Job: take the last reduction of a curtain motor, 35:11, and turn the output shaft. Heights are measured downward from the lower face of the shaft's upper ball bearing.

- Driving pinion: hardened sintered steel, 11 teeth, module 0.8, 20 degrees, profile shift +0.3, axis 18.4 mm away, teeth from 0.7 to 6.0 mm down.
- The pinion's own large wheel, 9.8 mm in tip radius, turns directly above those teeth.
- Shaft: 5 mm with two flats 4 mm apart, which run from 0 to 6.0 mm down. The gear goes on from below.
- Upper bearing: inner ring 7.6 mm across, outer ring open to 8.0 mm. The lip that holds it reaches 1.0 mm down, round a 9.5 mm hole. Lower bearing: its face is 6.0 mm down, and its ground seat on the shaft is 4.008 mm across.
- 1.2 N m at 100 rpm, 1.5 N m at a stall; greased.
- 50,000 a year.

At 1.5 N m the teeth carry 1.5 / 0.014 = 107 N. With 35 teeth of module 0.8 and a 4.4 mm face, that is about 87 MPa at the root, which sintered steel stands. The flanks are the weak spot: with 140 GPa for sintered steel, they meet at about 740 MPa at a stall and 670 MPa at 1.2 N m, and unhardened they stand only some 500 MPa. So the teeth are induction-hardened, which lifts that to some 900 MPa, and the bore stays soft for its press fit. The powder needs about 0.6% carbon to take the hardening.

The teeth have a profile shift of -0.3 to match the pinion's +0.3, and each is thinned by 0.05 mm. They lie from 1.4 to 5.8 mm down. This keeps them within the pinion's length, 0.7 mm below its large wheel and 0.4 mm below the lip that holds the upper bearing.

A hub 7.4 mm across and 1.4 mm high bridges the space up to the bearing's inner ring. It also lengthens the grip on the flats to 5.8 mm. The gear ends 0.2 mm above the lower bearing. A hub 8 mm across would be as wide as the opening of the upper bearing's outer ring, and rub on a ring that stands still. At 7.4 mm it leaves 0.3 mm all round.

The bore has the shaft's two flats, 0.015 mm under size, so it presses on without a key. On its way up, though, it passes the lower bearing's seat, and a bore made for flats 4 mm apart would measure 3.985 mm across them and score those 4.008 mm. So the gear's flats are 4.035 mm apart, which clears the seat by 0.027 mm, and the shaft's designer is asked to put the flats under this gear 4.05 mm apart, which keeps the grip. The two belong together: on flats 4 mm apart, the gear's would have 0.035 mm of play. Teeth, hub and flats all run straight along the axis, so they are pressed from powder with a punch for each level.

The model, in CadQuery:

```python
"""Final gear. z = 0 is the underside of the teeth, 5.8 mm below the upper bearing, and z points up to the hub."""

import math
import cadquery as cq

STAGES = [(0.4, 13, 38), (0.5, 12, 39), (0.8, 11, 23), (0.8, 11, 35)]  # module, pinion, wheel, from the motor on
SHIFT, BACKLASH = 0.3, 0.05  # pinions +, wheels -; each tooth is thinned by the backlash
FINAL_H = 4.4
FINAL_HUB = (7.4, 1.4)  # narrower than the upper bearing's inner ring, so it clears the outer one
B695 = (5, 13, 4, 7.6)
SHAFT_AF, HUB_GRIP = 4.05, 0.015  # flats asked of the shaft, so that the bore clears the lower bearing's 4.008 seat


def polar(radius, angle):
    return radius * math.cos(math.radians(angle)), radius * math.sin(math.radians(angle))


def tip_radius(module, teeth, shift):
    return module * (teeth / 2 + 1 + shift)


def gear(module, teeth, shift, pressure=20, thin=BACKLASH):
    """Involute teeth, one of them on +x."""
    angle = math.radians(pressure)
    pitch = module * teeth / 2
    base, tip, root = pitch * math.cos(angle), tip_radius(module, teeth, shift), pitch - (1.25 - shift) * module
    thick = module * (math.pi / 2 + 2 * shift * math.tan(angle)) - thin

    def half(radius):
        roll = math.acos(base / max(radius, base))
        return math.degrees(thick / (2 * pitch) + math.tan(angle) - angle - math.tan(roll) + roll)

    foot = max(base, root)
    flank = [foot, (foot + tip) / 2, tip]
    step = 360 / teeth
    outline = cq.Workplane("XY").moveTo(*polar(foot, -half(foot)))
    for k in range(teeth):
        mid = k * step
        rise, fall = [polar(r, mid - half(r)) for r in flank], [polar(r, mid + half(r)) for r in flank[::-1]]
        outline = outline.threePointArc(rise[1], rise[2]).lineTo(*fall[0]).threePointArc(fall[1], fall[2])
        if foot > root:
            outline = outline.lineTo(*polar(root, mid + half(root)))
        outline = outline.lineTo(*polar(root, mid + step - half(root)))
        if foot > root:
            outline = outline.lineTo(*polar(foot, mid + step - half(foot)))
    return outline.close()


def wheel_teeth(stage):
    return gear(STAGES[stage][0], STAGES[stage][2], -SHIFT)


def two_flats(d, across, height):
    flats = cq.Workplane("XY").rect(d + 1, across).extrude(height)
    return cq.Workplane("XY").circle(d / 2).extrude(height).intersect(flats)


wheel = wheel_teeth(3).extrude(FINAL_H)  # induction-hardened; the bore stays soft
hub = cq.Workplane("XY").workplane(offset=FINAL_H).circle(FINAL_HUB[0] / 2).extrude(FINAL_HUB[1])
bore = two_flats(B695[0] - HUB_GRIP, SHAFT_AF - HUB_GRIP, FINAL_H + FINAL_HUB[1])

result = wheel.union(hub).cut(bore)
```
